Four shaft ends in a bomb disposal robot's arm and turret each need a closed bearing holder. One design should serve all of them: 40 a year.

The bearing is a sealed ball bearing, 25 × 47 × 12, and its inner ring is 32 mm across at the face. The shaft comes from inside and doesn't pass beyond the bearing. The holder goes into an aluminium plate 10 mm thick, bored 56 mm, and is fitted from outside. Around the bore a circle 90 mm across is free. One of the four sits on a 1 mm shim that sets the shaft's end float.

Chain pull loads the bearing with about 3 kN, and 5 kN at peak. Outside there is rain and hose water.

The holder closes the hole as well as carrying the bearing, so I turn it from 6061 as a blind cap. No seal is needed round a shaft. Only the flange's joint and the four screws, whose threads run right through the plate, have to be kept tight: liquid sealant goes under the flange and on both faces of the shim, and threadlocker on the screws.

A 55.98 mm spigot, 10 mm long, centres it in the plate. Inside, a 46.98 mm seat takes the full 12 mm of the bearing. The 5 kN presses on it with 5,000 / (47 × 12) = 9 MPa, and the 4.5 mm wall is backed by the plate.

Behind the seat the bore steps down to 41 mm for 2 mm. The outer ring rests on that step, while the turning inner ring stays off the floor. The floor itself is 3 mm thick.

The flange is 84 mm across and 7 mm thick. Four M5 screws on a 70 mm circle stand midway between its rim and the spigot.

The model, in build123d:

```python
"""Bearing cap."""

import math
from build123d import *

EDGE = 0.5  # lead-in chamfer
TIGHT = 0.02
CLEAR = {3: 3.4, 4: 4.5, 5: 5.5, 6: 6.6, 8: 9, 10: 11}  # ISO 273 clearance holes
BEARINGS = {"6206": (30, 62, 16), "6008": (40, 68, 15), "6005": (25, 47, 12), "NA4911": (55, 80, 25), "6804": (20, 32, 7)}
PLATE_T = 10
CAP_D, CAP_SPIGOT, CAP_CIRCLE, CAP_FLANGE = 84, 56, 70, 7


def polar(radius, angle, about=(0, 0)):
    return about[0] + radius * math.cos(math.radians(angle)), about[1] + radius * math.sin(math.radians(angle))


def circle_of(d, count, start=0, about=(0, 0)):
    return [polar(d / 2, start + 360 * k / count, about) for k in range(count)]


def level(z):
    return Pos(0, 0, z)


def outline(points, radius=0):
    area = sum(a[0] * b[1] - a[1] * b[0] for a, b in zip(points, [*points[1:], points[0]]))
    with BuildSketch() as sketch:
        Polygon(*(points if area > 0 else points[::-1]), align=None)
        if radius:
            fillet(sketch.vertices(), radius)
    return sketch.sketch


def steps(outside, inside=(), z=0, edge=EDGE):
    """Half the section of a turned piece, from rows of (diameter, length) that rise from z. Every outer corner is chamfered."""
    def flank(rows):
        points, high = [], z
        for d, length in rows:
            points += [Vector(d / 2, high), Vector(d / 2, high + length)]
            high += length
        return points

    corners = flank(outside) + flank(inside or [(0, sum(row[1] for row in outside))])[::-1]
    points = []
    for before, corner, after in zip([corners[-1], *corners], corners, [*corners[1:], corners[0]]):
        come, go = corner - before, after - corner
        short = min(come.length, go.length)
        cut = min(edge, short / 2.5) if short > EDGE else 0
        points += [corner - come.normalized() * cut, corner + go.normalized() * cut] if cut and corner.X and come.cross(go).Z > 0 else [corner]
    return Plane.XZ * outline([(p.X, p.Y) for p in points])


def sink(face, points, profile):
    """Holes of the (radius, depth) profile, down from a face whose z points out of the metal."""
    with BuildPart(mode=Mode.PRIVATE) as cutter:
        revolve(Plane.XZ * outline([(0, 0), *[(r, -depth) for r, depth in profile]]), Axis.Z)
    add([face * Pos(*point) * cutter.part for point in points], mode=Mode.SUBTRACT)


def holes(face, points, d, depth):
    sink(face, points, [(d / 2, 0), (d / 2, depth), (0, depth)])


def bearing_seat(number):
    _, outside, width = BEARINGS[number]
    return outside - TIGHT, width


_, seat, width = BEARINGS["6005"]
with BuildPart() as cap:
    revolve(steps([(CAP_SPIGOT - 0.02, PLATE_T), (CAP_D, CAP_FLANGE)], [bearing_seat("6005"), (seat - 6, 2), (0, PLATE_T + CAP_FLANGE - width - 2)], z=-PLATE_T), Axis.Z)
    holes(level(CAP_FLANGE), circle_of(CAP_CIRCLE, 4, 45), CLEAR[5], CAP_FLANGE)

result = cap.part
```
